A clamping screw needs a foot that stands still on a table's wooden underside while the screw turns beneath it.

- Datum: the screw's shoulder, positive toward the table.
- Screw tip: shoulder 7.2 mm across at 0; journal 5 mm across up to 1.8 mm; then a rolled lip 6.6 mm across, ending at 2.3 mm. The lip must never touch the wood.
- Below: a flat boss on which the foot rests when backed off. The foot must not pass its M8 hole.
- Beside: the frame leaves a radius of 13 mm around the axis.
- Height: every millimetre is lost from the table range; 4 mm at most.
- Load: 600 N of thrust from the shoulder.
- Slight rocking must be possible.
- Indoor use with damp hands, low cost.
- Yearly need: 100,000.

A dish solves both demands: its rim meets the table while its middle leaves room for the screw's lip. It is blanked from 1.5 mm S355 strip, dished and pierced in the press, then tumbled and nickel plated.

The rim rises at 30 degrees to 3.4 mm, so the lip stays 1.1 mm clear of the wood. The pad is 17 mm across and touches the table on a ring about 15 mm in diameter. The blanked edge itself forms that ring, rounded to 0.4 mm so that it doesn't cut in.

The 5.3 mm hole runs loose on the 5 mm journal, and the 1.5 mm thickness leaves 0.3 mm of end play, so the pad can turn and rock. The lip overlaps the hole by 0.65 mm all round. The bend has a 4.5 mm outer radius, which suits the strip and leaves a flat middle 6.8 mm across, just enough for the lip.

The part in FreeCAD (millimetres):

```python
"""Pad. A dished washer of one thickness, with its blanked edge rounded where it meets the table."""

from math import cos, radians, sin, tan
import FreeCAD as App
import Part
from FreeCAD import Vector

PAD_D, PAD_H, PAD_ANGLE, PAD_BEND_R, PAD_RIM_R = 17, 3.4, 30, 4.5, 0.4
PAD_T, PAD_HOLE = 1.5, 5.3


def corner_arc(before, corner, after, radius):
    """The arc that rounds a corner between its two neighbouring points."""
    u = (before - corner).normalize()
    v = (after - corner).normalize()
    half = u.getAngle(v) / 2
    middle = (u + v).normalize()
    return Part.Arc(
        corner + u * (radius / tan(half)),
        corner + middle * (radius / sin(half) - radius),
        corner + v * (radius / tan(half)),
    )


# The pad's underside and top in the XZ plane: the bend, then the blanked edge
a = radians(PAD_ANGLE)
rise = PAD_H - PAD_T * cos(a) + PAD_RIM_R * (sin(a) + cos(a) - 1)
bend = PAD_D / 2 - rise / tan(a)
under, outer = Vector(bend, 0, 0), Vector(PAD_D / 2, 0, rise)
top = Vector(bend - PAD_T * tan(a / 2), 0, PAD_T)
rim = Vector(PAD_D / 2 - PAD_T * sin(a), 0, rise + PAD_T * cos(a))

hole_under = Vector(PAD_HOLE / 2, 0, 0)
hole_top = Vector(PAD_HOLE / 2, 0, PAD_T)

under_arc = corner_arc(hole_under, under, outer, PAD_BEND_R)
rim_arc = corner_arc(outer, rim, top, PAD_RIM_R)
top_arc = corner_arc(rim, top, hole_top, PAD_BEND_R - PAD_T)

section = [
    Part.LineSegment(hole_under, under_arc.StartPoint),
    under_arc,
    Part.LineSegment(under_arc.EndPoint, outer),
    Part.LineSegment(outer, rim_arc.StartPoint),
    rim_arc,
    Part.LineSegment(rim_arc.EndPoint, top_arc.StartPoint),
    top_arc,
    Part.LineSegment(top_arc.EndPoint, hole_top),
    Part.LineSegment(hole_top, hole_under),
]

face = Part.Face(Part.Wire([curve.toShape() for curve in section]))
pad = face.revolve(Vector(0, 0, 0), Vector(0, 0, 1), 360)

result = pad
Part.show(result)
```
